- Keeps rain and grit out of the top of a wiper spindle's bearing.
- Heights in mm from the bearing sleeve's upper end, positive toward the wiper arm.
- Sleeve: 32 diameter. It has a groove 31 in diameter from -9 to -6, and an O-ring of 2 mm cord at -15.5 on a 29.5 floor. Its upper end is free only from 25 to 30 diameter: a bush's flange lies inside that, up to +2, and a 1 mm chamfer outside.
- Spindle: 15.92 diameter, turning to and fro by 87°. It carries an O-ring of 1.5 mm cord at +16 on a 13.6 floor.
- A circlip on the spindle reaches 23 diameter and +6, and must turn freely.
- The arm's seat begins at +21.5.
- Pushed on by hand in assembly; removable for service.
- Sun, salt, screen wash, -30 to +70 °C.
- 60,000 a year.

Two seals and a snap, all in one moulding: polypropylene resists screen wash and is soft enough to strip off its core over small bumps. It must be a UV-stabilised impact copolymer, as the plain grade turns brittle in sun and in frost. The wall is about 1.5 mm.

The cap steps in from 35.8 mm at the mouth to 20 mm at the nose, following what it covers. Its ceiling stays 2 mm above the circlip, and its top ends 3 mm short of the arm's seat. The 16.15 mm nose bore squeezes the spindle's O-ring by 14%; the skirt squeezes the sleeve's by 19%. Both bores have lead-ins, so the rings are not cut.

Three bumps, 4 mm wide, snap into the sleeve's groove as three ribs meet the sleeve's end, which fixes the height. The bumps catch by only 0.2 mm and have 45° backs. They strip from the mould and let the cap be pulled off, but the holding force is small and needs a test.

CAD program (OpenSCAD, mm):

```openscad
// Rain cap. Z points toward the wiper arm; z = 0 lies 92.5 below the sleeve's upper end, from which the brief counts.

$fn = 96;

SLEEVE_D = 32;
SLEEVE_TOP = 92.5;
NOSE_BORE = 16.15;
CAP_D = 35.8;
CAP_WALL = 1.5;
CAP_FROM = 72;
CAP_STEPS = [[35.2, 102.3], [25, 105], [20, 111]];
GROOVE_Z = 85;
GROOVE_W = 3;
// three bumps snap in as three ribs meet the sleeve's end
BUMP_W = 4;
BUMP_CATCH = 0.2;
BUMP_LEAD = 15;
STOP_T = 0.9;
STOP_R = 13.5;

d1 = CAP_STEPS[0][0];
z1 = CAP_STEPS[0][1];
d2 = CAP_STEPS[1][0];
z2 = CAP_STEPS[1][1];
d3 = CAP_STEPS[2][0];
z3 = CAP_STEPS[2][1];

mouth = CAP_D / 2 - CAP_WALL;
wall = d1 / 2 - CAP_WALL;
nose = NOSE_BORE / 2;
ceiling = z1 - CAP_WALL;
tip = SLEEVE_D / 2 - BUMP_CATCH;
edge = GROOVE_Z + GROOVE_W / 2 - BUMP_CATCH;

outside = [
    [CAP_D / 2, CAP_FROM],
    [d1 / 2, z1, 2],
    [d2 / 2, z1, 0.5],
    [d2 / 2 - 0.1, z2, 1],
    [d3 / 2, z2, 0.5],
    [d3 / 2 - 0.1, z3, 0.8]
];
inside = [
    [nose, z3],
    [nose + 0.05, z2],
    [nose + 0.6, z2 - CAP_WALL],
    [d2 / 2 - CAP_WALL - 0.1, z2 - CAP_WALL, 0.5],
    [d2 / 2 - CAP_WALL, ceiling, 0.5],
    [wall, ceiling, 0.5],
    [mouth, CAP_FROM + 1.5],
    [mouth + 0.5, CAP_FROM]
];  // each O-ring has a lead-in

function unit(v) = v / norm(v);
function xy(corner) = [corner[0], corner[1]];

// The arc that rounds corner p between its neighbours a and b.
function fillet(a, p, b, radius, steps = 12) =
    let (
        u = unit(a - p),
        v = unit(b - p),
        half = acos(u * v) / 2,
        inward = unit(u + v),
        centre = p + inward * radius / sin(half),
        middle = atan2(-inward[1], -inward[0]),
        turn = -sign(cross(u, v)) * (90 - half)
    )
    [for (i = [0 : steps])
        let (angle = middle + turn * (2 * i / steps - 1))
        centre + radius * [cos(angle), sin(angle)]];

// The points of a polygon of [x, y] or [x, y, corner radius].
function rounded(corners) =
    let (n = len(corners))
    [for (i = [0 : n - 1])
        each len(corners[i]) == 3
            ? fillet(xy(corners[(i + n - 1) % n]), xy(corners[i]), xy(corners[(i + 1) % n]), corners[i][2])
            : [corners[i]]];

// A half section of [radius, z] or [radius, z, corner radius], turned about z.
module revolved(profile) {
    rotate_extrude()
        polygon(rounded(profile));
}

// a bump, with a long lead-in and a back of 45 degrees
module bump() {
    rotate([90, 0, 0])
        linear_extrude(BUMP_W, center = true)
            polygon([
                [tip + 1, edge + 1],
                [tip, edge],
                [tip, edge - 0.4],
                [tip + 1, edge - 0.4 - 1 / tan(BUMP_LEAD)]
            ]);
}

// a rib, its sides flaring by half a degree toward the ceiling
module rib() {
    height = ceiling - SLEEVE_TOP + 0.1;
    hull()
        for (x = [STOP_R, mouth + 0.3], y = [-STOP_T / 2, STOP_T / 2])
            translate([x, y, SLEEVE_TOP])
                cylinder(h = height, r1 = 0, r2 = height * tan(0.5));
}

union() {
    revolved(concat(outside, inside));

    for (angle = [0, 120, 240])
        rotate(angle)
            bump();

    for (angle = [60, 180, 300])
        rotate(angle)
            rib();
}
```
